For the actuators that raise a toy truck's bed we need a lead screw. All distances run from the actuator's pivot.

Two sprung pads, 5.44 mm apart and reaching from 24.8 to 26.2 mm, turn the screw at 130 rpm. They must slip round it at 23 N mm and take hold again. A small tip between them, at 23.87 mm, bears the thrust. A retaining disc with a 3.8 mm hole lies from 26.8 to 28.3 mm and must hold the screw against a pull.

An acetal nut with 7 mm of thread moves 40.5 mm, its thread ending at 76.2 mm when fully out. The nut's rod is a tube with a 4.2 mm bore that slides over the screw. A pin crosses that tube at 85 mm when the rod is in.

The load is 60 N either way. A full stroke may take 30 s, and the bed must stay up with the motor off. 40,000 a year.

Two requirements set the thread. At 130 rpm, 40.5 mm in 30 s needs a lead of at least 0.62 mm. Holding without power needs a lead angle below the friction angle, which is 8° or more for steel on acetal. A 3.5 mm thread of 0.8 mm pitch (No. 6-32) takes about 23 s, has a lead angle near 5°, and clears the 4.2 mm tube.

The head is a hexagon, 5.5 mm across flats. The pads grip two flats with slight interference, ride over the corners when overloaded, and find the next flats after 60°. The head is 2.7 mm high and too wide for the disc's hole, so the disc holds it against a pull.

Heading and thread rolling suit 40,000 a year and waste almost no wire. Stainless steel needs no plating that would wear into the nut. The thread runs to 77 mm, so the nut stays fully engaged.

The model, in CadQuery:

```python
"""Actuator screw."""

import math

import cadquery as cq

SCREW = {"d": 3.5, "pitch": 0.8, "flats": 5.5, "from": 23.9, "neck": 26.6, "thread": 27.4, "to": 77}  # No. 6-32 UNC

SCREW_BLANK = SCREW["d"] - 0.65 * SCREW["pitch"]

screw = (
    cq.Workplane("XY", origin=(0, 0, SCREW["from"]))
    .polygon(6, SCREW["flats"] / math.cos(math.pi / 6))
    .extrude(SCREW["neck"] - SCREW["from"])
    .faces(">Z")
    .workplane()
    .circle(SCREW_BLANK / 2)
    .extrude(SCREW["thread"] - SCREW["neck"])
    .faces(">Z")
    .workplane()
    .circle(SCREW["d"] / 2)
    .extrude(SCREW["to"] - SCREW["thread"])
)

result = screw
```
